Between a gearmotor and the hub of a sweeper's side brush there is a gap to bridge. The part that does so turns at 120 rpm.

- The hub's top face lies 101 mm below the motor's mounting arm. The spindle must not rub on the arm.
- Motor shaft: 15 mm, with a flat 6.5 mm from its axis. It reaches 26 mm below the arm.
- Hub: a 3 mm plastic wall with an 8.2 mm centre hole and three 4.5 mm holes on an 18 mm circle. M4 × 12 screws come from below.
- Torque: 2.6 Nm running, 6 Nm peak.
- A knocked brush puts up to 300 N sideways on the hub, 8 mm below its top face.
- The hub must run true and be removable from the motor with a hex key.
- Dust and hair; 4,000 a year.

The main surfaces are round about one axis, so the spindle is turned from 28 mm 6061-T6 and powder coated. The bore, the threads, the lower face and its spigot are masked: a coat of 0.08 mm would narrow the bore by 0.16 mm and keep the shaft out. The spindle is 97 mm long, which leaves 4 mm below the arm.

The upper end has a 15 mm reamed bore, 26 mm deep. The motor's shaft enters it by 22 mm, and an M6 set screw 11 mm from the end bears on the flat. The 6.5 mm wall gives that screw its thread.

The lower end centres the hub with an 8 mm spigot, 2.5 mm long, so it stays within the hub's 3 mm wall. Three M4 threads, 11 mm deep, take the 9 mm of screw that comes through.

The section at the set screw is the weakest. There a knock gives 300 N × 94 mm = 28 Nm, about 19 MPa with the hole taken off, far below the alloy's yield.

The part in OpenSCAD (millimetres):

```openscad
// Spindle. The hub's top face is z = 0, and z points up to the motor. HUB_TOP and
// GEAR_SEAT, the arm's underside, are heights above the brush's tips.

$fn = 96;
eps = 0.01;

HUB_TOP = 126;
SPINDLE_D = 28;
SPINDLE_PCD = 18;
SPINDLE_GAP = 4;
GEAR_SEAT = 227;
GEAR_SHAFT = [15, 26];
SPINDLE_THREAD = [4, 11];
PITCH = 0.7;  // M4

SPINDLE_LENGTH = GEAR_SEAT - SPINDLE_GAP - HUB_TOP;
SPINDLE_BORE = 26;
SPINDLE_GRUB = SPINDLE_LENGTH - 11;

// A drilled hole from the face at z = 0 upward, with the drill's point.
module blind(d, depth) {
    rotate_extrude()
        polygon([
            [0, -eps], [d / 2, -eps], [d / 2, depth],
            [0, depth + d / 2 / tan(59)]
        ]);
}

// A blind thread, drilled three pitches deeper.
module tapped(d, depth) {
    translate([0, 0, -eps])
        cylinder(d = d, h = depth + eps);
    blind(d - PITCH, depth + 3 * PITCH);
}

module spindle_body() {
    r = SPINDLE_D / 2;
    rotate_extrude()
        polygon([
            [0, -2.5], [3.5, -2.5], [4, -2], [4, 0],
            [r - 0.5, 0], [r, 0.5],
            [r, SPINDLE_LENGTH - 0.5], [r - 0.5, SPINDLE_LENGTH],
            [0, SPINDLE_LENGTH]
        ]);
}

module spindle() {
    difference() {
        spindle_body();

        translate([0, 0, SPINDLE_LENGTH])
            mirror([0, 0, 1])
                blind(GEAR_SHAFT[0], SPINDLE_BORE);

        for (k = [0 : 2])
            rotate([0, 0, 120 * k])
                translate([SPINDLE_PCD / 2, 0, 0])
                    tapped(SPINDLE_THREAD[0], SPINDLE_THREAD[1]);

        translate([0, 0, SPINDLE_GRUB])
            rotate([0, 90, 0])
                cylinder(d = 6, h = 20);
    }
}

spindle();
```
